This is the vertical slide of a measuring machine, with a probe head at its lower end.

- Guided by 30 mm round air pads on all four sides, at two levels 230 mm apart. Facing pads stand 65 mm apart. The front has two abreast, centred 16.5 mm either side of the axis.
- Travel 510 mm. The lower end hangs 36 to 546 mm below the lower pads' centres, and every pad must stay fully covered.
- Both ends: a flange with four M4 screws at ±26 mm. The lower one has a boss 55.5 mm in diameter that enters 15 mm; a clamping screw is reached from behind, 8 mm above the end.
- Inside: a 22 mm cylinder on the axis, and a lead whose 12 mm plug passes beside it.
- Load: 4.86 kg at the lower end, at 1.2 m/s² sideways.
- Mass under 3.5 kg. It is lowered in between the pads. 200 a year.

Fully down, the ram must still cover the upper pads, whose rims reach 546 + 230 + 15 = 791 mm above its end. I make it 821 mm long.

A solid 65 mm bar would weigh 9.4 kg. A tube with a 56 mm square bore weighs about 3.0 kg and keeps over half the stiffness. Under 5.8 N its end moves about 8 µm when fully down, with the bend between the pad levels included.

The bore's corners are filled by 12 mm chamfers, which give the M4 threads their metal; the 4.5 mm walls alone couldn't hold them. Boss, cylinder and plug still fit.

Such a section is an extrusion, in 6061. An extruded face isn't flat enough for air pads, so the four sides are milled, ground parallel, hard anodised and lapped. The outer corners are broken by only 1 mm, since the paired front pads reach to 31.5 mm from the axis. A 1 mm chamfer at the lower end leads the ram in between the pads, and a 6 mm hole behind lets the key through.

CAD program (FreeCAD, mm):

```python
"""Ram."""

import math
import FreeCAD as App
import Part
from FreeCAD import Vector

UP, DOWN, BACK = Vector(0, 0, 1), Vector(0, 0, -1), Vector(0, 1, 0)
COARSE = {3: 0.5, 4: 0.7, 5: 0.8, 6: 1, 8: 1.25, 10: 1.5, 12: 1.75, 16: 2, 20: 2.5}

RAM_W, RAM_L, RAM_BORE, RAM_CORNER, RAM_PORT, RAM_LEAD = 65, 821, 56, 12, 26, 1
DRAW_Z = 8


def tapped(spot, out, d, depth):
    """The cutter for a blind tapped hole, with its mouth at spot and opening along out."""
    pitch = COARSE[d]
    core = (d - pitch) / 2
    bottom = depth + 3 * pitch
    thread = Part.makeCylinder(d / 2, depth + 0.3, spot + out * 0.3, out * -1)
    run_out = Part.makeCylinder(core, bottom, spot, out * -1)
    tip = Part.makeCone(core, 0, core * math.tan(math.radians(31)), spot - out * bottom, out * -1)
    return thread.multiFuse([run_out, tip]).removeSplitter()


def square_bar(width, corner):
    """A square bar as long as the ram, with chamfered corners."""
    a = width / 2
    b = a - corner
    corners = [(a, -b), (a, b), (b, a), (-b, a), (-a, b), (-a, -b), (-b, -a), (b, -a)]
    points = [Vector(x, y, 0) for x, y in corners]
    return Part.Face(Part.makePolygon(points + points[:1])).extrude(UP * RAM_L)


ram = square_bar(RAM_W, 1).cut(square_bar(RAM_BORE, RAM_CORNER))

# a chamfer leads each face in between its pads
foot = RAM_W / 2 - RAM_LEAD
lead_points = [Vector(foot + x, -RAM_W, z) for x, z in ((-1, -1), (2, -1), (2, 2), (-1, -1))]
lead = Part.Face(Part.makePolygon(lead_points)).extrude(BACK * (2 * RAM_W))
for angle in (0, 90, 180, 270):
    ram = ram.cut(lead.rotated(Vector(0, 0, 0), UP, angle))

cutters = [
    tapped(Vector(x, y, z), out, 4, 11)
    for z, out in ((0, DOWN), (RAM_L, UP))
    for x in (-RAM_PORT, RAM_PORT)
    for y in (-RAM_PORT, RAM_PORT)
]
draw_way = Part.makeCylinder(6 / 2, (RAM_W - RAM_BORE) / 2 + 0.6, Vector(0, RAM_W / 2 + 0.3, DRAW_Z), BACK * -1)

result = ram.cut(cutters + [draw_way]).removeSplitter()
Part.show(result)
```
